The camera lift's gearmotor needs a pinion, 60 a year. It drives a steel gear of module 1 with 38 teeth, 20° pressure angle and 6 mm face, on a parallel axis 32 mm away.

Distances run from the motor's mounting face. A fixed wall extends to 6 mm. The mating teeth lie from 7 to 13 mm. The motor shaft is 8 mm in diameter and ends at 20 mm; from 5 mm outward it has a flat, leaving 7 mm across. The pinion must come off for motor changes.

The motor turns at up to 60 rpm in both directions and gives about 1.7 N m when the lift is at its limit. The gears are greased, in a dry, closed hull.

A 32 mm centre distance at module 1 means 64 teeth in all, so the pinion has 26. The tooth force is 1.7 / 0.013 = 131 N. Over a 6 mm face, bending is about 131 / (6 x 1 x 0.35) = 62 MPa. 42CrMo4 carries this with margin. The blank is turned and the teeth are hobbed.

The toothed part fills the 7 to 13 mm space. Beyond it an 18 mm hub, 7 mm long, reaches the end of the shaft. The hub is narrower than the 23.5 mm root circle, so the hob runs out freely.

An M4 set screw through the middle of the hub bears on the shaft's flat. It fixes the pinion both ways and comes undone with a hexagon key. Both ends of the 8 mm bore are chamfered 0.3 mm to start it on the shaft.

The part in CadQuery (millimetres):

```python
"""Lift pinion. z = 0 is its toothed end, 7 mm from the motor's mounting face; z points away from the motor."""

import math
import cadquery as cq

LIFT_MODULE = 1
LIFT_TEETH = (26, 38)
LIFT_GEAR_W = 6
LIFT_HUB = (18, 7)
BACKLASH = 0.08  # times the module


def polar(r, degrees):
    return r * math.cos(math.radians(degrees)), r * math.sin(math.radians(degrees))


def spur(module, teeth, width):
    """Involute teeth of 20 degrees, one of them on +x."""
    pitch = module * teeth / 2
    base, root, tip = pitch * math.cos(math.radians(20)), pitch - 1.25 * module, pitch + module
    involute = lambda r: math.degrees(math.tan(a := math.acos(min(base / r, 1))) - a)
    half = lambda r: 90 / teeth - math.degrees(BACKLASH * module / 2 / pitch) + involute(pitch) - involute(r)
    foot = max(base, root)
    outline = cq.Workplane("XY").moveTo(*polar(root, -half(foot)))
    for k in range(teeth):
        a = k * 360 / teeth
        if foot > root:
            outline = outline.lineTo(*polar(foot, a - half(foot)))
        outline = (
            outline.threePointArc(polar(pitch, a - half(pitch)), polar(tip, a - half(tip)))
            .threePointArc(polar(tip, a), polar(tip, a + half(tip)))
            .threePointArc(polar(pitch, a + half(pitch)), polar(foot, a + half(foot)))
        )
        if foot > root:
            outline = outline.lineTo(*polar(root, a + half(foot)))
        outline = outline.threePointArc(
            polar(root, a + 180 / teeth), polar(root, a + 360 / teeth - half(foot))
        )
    return outline.close().extrude(width)


def spur_gear(module, teeth, width, hole, hub):
    length = width + hub[1]
    boss = (
        cq.Workplane("XY", origin=(0, 0, width))
        .circle(hub[0] / 2)
        .extrude(hub[1])
        .faces(">Z")
        .edges()
        .chamfer(0.2)
    )
    bore = (
        cq.Workplane("XZ")
        .polyline([
            (0, 0),
            (hole / 2 + 0.3, 0),
            (hole / 2, 0.3),
            (hole / 2, length - 0.3),
            (hole / 2 + 0.3, length),
            (0, length),
        ])
        .close()
        .revolve(360, (0, 0), (0, 1))
    )
    return spur(module, teeth, width).union(boss).cut(bore)


teeth = LIFT_TEETH[0]

gear = spur_gear(LIFT_MODULE, teeth, LIFT_GEAR_W, 8, LIFT_HUB)
screw_hole = (
    cq.Workplane("XZ", origin=(0, 0, LIFT_GEAR_W + LIFT_HUB[1] / 2))
    .circle(4 / 2)  # M4
    .extrude(-LIFT_HUB[0])
)

result = gear.cut(screw_hole)
```
